- Closes the right front of a flooded robot hull, between hood and belly.
- Datum: x forward, y left, z = 0 at the axis of the arms.
- Outer surface (x, y) at z = -20: (720, -365), (830, -270), (875, -135). At z = 55: (735, -380), (845, -276), (895, -137).
- Front panel: seam at x = 738; it tucks a 2 mm strip behind this one.
- Nose panel: seam at y = -100, 3 mm wall.
- Hood: 1.6 mm shell, bonded on top, with a 6 mm hole at (794, -341), where its inside is at about z = 157.
- Belly rim: z = -20.
- An arm at z = 0, 35.7 across its screw heads, swings up to 75° forward about (530, -175) and must pass.
- Water presses with about 250 Pa when swimming.
- Salt water and sun; 10 a year.

A double-curved panel needed ten times a year isn't worth a mould, so it is printed in PA12 powder and painted.

The load is slight and 3 mm of wall is ample. The wall thickens toward the top, where it gives the hood's glue more width. A pad of 22 diameter lies under the hood, and its 5.4 mm pin enters the 6 mm hole, so the panel is located while the glue sets.

Along y = -100 a 2 mm strip reaches 6 past the seam, behind the nose panel. The 0.6 mm seams take up print error and are filled.

Outboard of y = -238 the lower edge is cut away up to z = 21. The arm's screw heads reach 17.8, so they pass with 3 to spare.

The model, in CadQuery:

```python
"""Right bow panel."""

import cadquery as cq

HOOD_ROWS = [  # x, height of the crown, half width, drop of the dome over that width
    (-480, 58, 250, 103), (-400, 231, 275, 130), (-280, 299, 298, 144), (-100, 312, 314, 164), (100, 312, 350, 159),
    (300, 295, 420, 152), (500, 269, 452, 166), (700, 231, 420, 98), (860, 184, 350, 51), (960, 144, 300, 59)]
HOOD_WALL = 1.6
BOND = 0.12  # glue line between curved shells
PANEL_PIN = (794, 341)  # x, and distance from the hull's middle
PIN_D, PIN_PAD_D, PIN_PAD_T = 5.4, 22, 5  # each panel of the flank has a pad under the hood, and a pin in it
RIM_Z = -20  # where belly and flanks meet
FLANK_WALL, FLANK_THICKER, SEAM = 3, 2.5, 0.6
SEAMS = (-228, 96, 416, 738)  # the flank is printed in lengths that the printer takes, and bonded into a ring
BOW_HALF = 100
LAP = 6
LAP_ROOT = 6
LAP_T = 2
KEY_X = 911.5
FLANK_LINES = {  # height: half waterline from tail to bow
    RIM_Z: [(-376, 0), (-374, 115), (-345, 208), (-263, 252), (-100, 262), (60, 280), (220, 345), (390, 392), (560, 400), (720, 365), (830, 270), (875, 135), (882, 0)],
    55: [(-400, 0), (-398, 122), (-362, 222), (-263, 266), (-100, 290), (60, 312), (220, 366), (390, 416), (560, 424), (735, 380), (845, 276), (895, 137), (903, 0)],
    240: [(-428, 0), (-424, 126), (-378, 242), (-263, 291), (-100, 301), (60, 319), (220, 380), (390, 432), (560, 436), (742, 388), (852, 280), (904, 138), (913, 0)]}
SLOT_TOP, FRONT_SLOT_Y = 21, 238  # the arms swing in slots between flank and belly
FAR = 1000


def fair(stations, values):
    """The natural cubic spline through the values, as a function."""
    steps = [b - a for a, b in zip(stations, stations[1:])]
    rates = [(b - a) / h for a, b, h in zip(values, values[1:], steps)]
    bends = [0.0] * len(stations)
    for _ in range(40):
        for i in range(1, len(steps)):
            bends[i] = (6 * (rates[i] - rates[i - 1]) - steps[i - 1] * bends[i - 1] - steps[i] * bends[i + 1]) / (2 * (steps[i - 1] + steps[i]))

    def curve(x):
        i = min(max(sum(x >= s for s in stations) - 1, 0), len(steps) - 1)
        t, h = x - stations[i], steps[i]
        return values[i] + t * (rates[i] - h * (2 * bends[i] + bends[i + 1]) / 6) + t * t * bends[i] / 2 + t ** 3 * (bends[i + 1] - bends[i]) / (6 * h)

    return curve


def block(x0, x1, y0, y1, z0, z1):
    return cq.Workplane(origin=(x0, y0, z0)).box(x1 - x0, y1 - y0, z1 - z0, centered=False)


def waterline(half, z, inset=0):
    """A closed fair curve through half an outline and its mirror image, drawn inset inside it."""
    curve = cq.Edge.makeSpline([cq.Vector(x, -y, z) for x, y in half], tangents=[cq.Vector(0, -1, 0), cq.Vector(0, 1, 0)], scale=False)
    right = [curve.positionAt(k / 36) + cq.Vector(0, 0, inset).cross(curve.tangentAt(k / 36)) for k in range(37)]
    points = right + [cq.Vector(p.x, -p.y, z) for p in right[-2:0:-1]]
    return cq.Wire.assembleEdges([cq.Edge.makeSpline(points[54:] + points[:54], periodic=True, parameters=list(range(73)))])


HOOD_CROWN, HOOD_HALF, HOOD_DROP = (fair([row[0] for row in HOOD_ROWS], [row[k] for row in HOOD_ROWS]) for k in (1, 2, 3))


def hood_height(x, y):
    u = y / HOOD_HALF(x)
    return HOOD_CROWN(x) - HOOD_DROP(x) * (0.8 * u ** 2 + 0.2 * u ** 6)


def hood_point(x, y, depth):
    normal = cq.Vector(hood_height(x - 0.5, y) - hood_height(x + 0.5, y), hood_height(x, y - 0.5) - hood_height(x, y + 0.5), 1).normalized()
    return cq.Vector(x, y, hood_height(x, y)) - normal * depth


def dome(depth):
    """The hood's surface, that far under its outside, running on past the rim."""
    first, last = HOOD_ROWS[0][0], HOOD_ROWS[-1][0]
    stations = [first + (last - first) * (0.25 * i / 48 + 0.75 * (i / 48) ** 2) for i in range(49)]  # closer where the tail falls
    return cq.Face.makeSplineApprox([[hood_point(x, HOOD_HALF(x) * j / 10.5, depth) for j in range(-12, 13)] for x in stations], tol=0.03)


def over_hood(depth):
    return cq.Solid.extrudeLinear(dome(depth), cq.Vector(0, 0, 600))


def hull(inset, thicker=0):
    """The body inside the flanks; thicker draws its top in further."""
    return cq.Solid.makeLoft([waterline(half, z, inset + thicker * (z == max(FLANK_LINES))) for z, half in FLANK_LINES.items()])


def flank(outside=0, inside=FLANK_WALL):
    """The flank's wall, thicker toward the top, where it is bonded under the hood."""
    outer, inner = (sorted(body.Faces(), key=lambda f: f.Center().z) for body in (hull(outside), hull(inside, FLANK_THICKER)))
    rims = [cq.Face.makeFromWires(outer[k].outerWire(), [inner[k].outerWire()]) for k in (0, 2)]
    wall = cq.Solid.makeSolid(cq.Shell.makeShell([outer[1], inner[1], *rims])).fix()
    return cq.Workplane(obj=wall)


def lap(x, y, foot):
    """The strip that lies behind the next panel, across a seam at y."""
    strip = block(x - 150, x + 150, y - LAP_ROOT, y + LAP, foot, FAR)
    beyond = block(x - 150, x + 150, y - SEAM / 2, y + LAP + 1, foot, FAR)
    return (
        flank(1.5, FLANK_WALL + BOND + LAP_T)
        .intersect(strip)
        .cut(beyond.cut(hull(FLANK_WALL + BOND, FLANK_THICKER)))
    )


def make_right_bow_panel():
    room = block(SEAMS[3] + SEAM / 2, FAR, -FAR, -BOW_HALF - SEAM / 2, RIM_Z + 0.5, FAR)
    opening = block(0, FAR, -FAR, -FRONT_SLOT_Y, -60, SLOT_TOP)

    x, y = PANEL_PIN[0], -PANEL_PIN[1]
    under = cq.Workplane(cq.Plane(origin=hood_point(x, y, HOOD_WALL + PIN_PAD_T), normal=hood_point(x, y, 0) - hood_point(x, y, 1)))
    pad = (
        cq.Workplane(origin=(x, y, 0)).circle(PIN_PAD_D / 2).extrude(400)
        .intersect(under.circle(60).extrude(PIN_PAD_T + HOOD_WALL + 2))
        .intersect(hull(1))
    )
    pin = (
        cq.Workplane(origin=(x, y, 0)).circle(PIN_D / 2).extrude(400)
        .intersect(under.workplane(offset=1).circle(60).extrude(PIN_PAD_T + HOOD_WALL - 1.2))
    )

    panel = (
        flank()
        .intersect(room)
        .union(lap(KEY_X, -BOW_HALF, RIM_Z + 3))
        .union(pad)
        .cut(opening)
        .cut(over_hood(HOOD_WALL + BOND))
        .union(pin)
    )
    return panel.solids().sort(lambda s: s.Volume())[-1]


result = make_right_bow_panel()
```
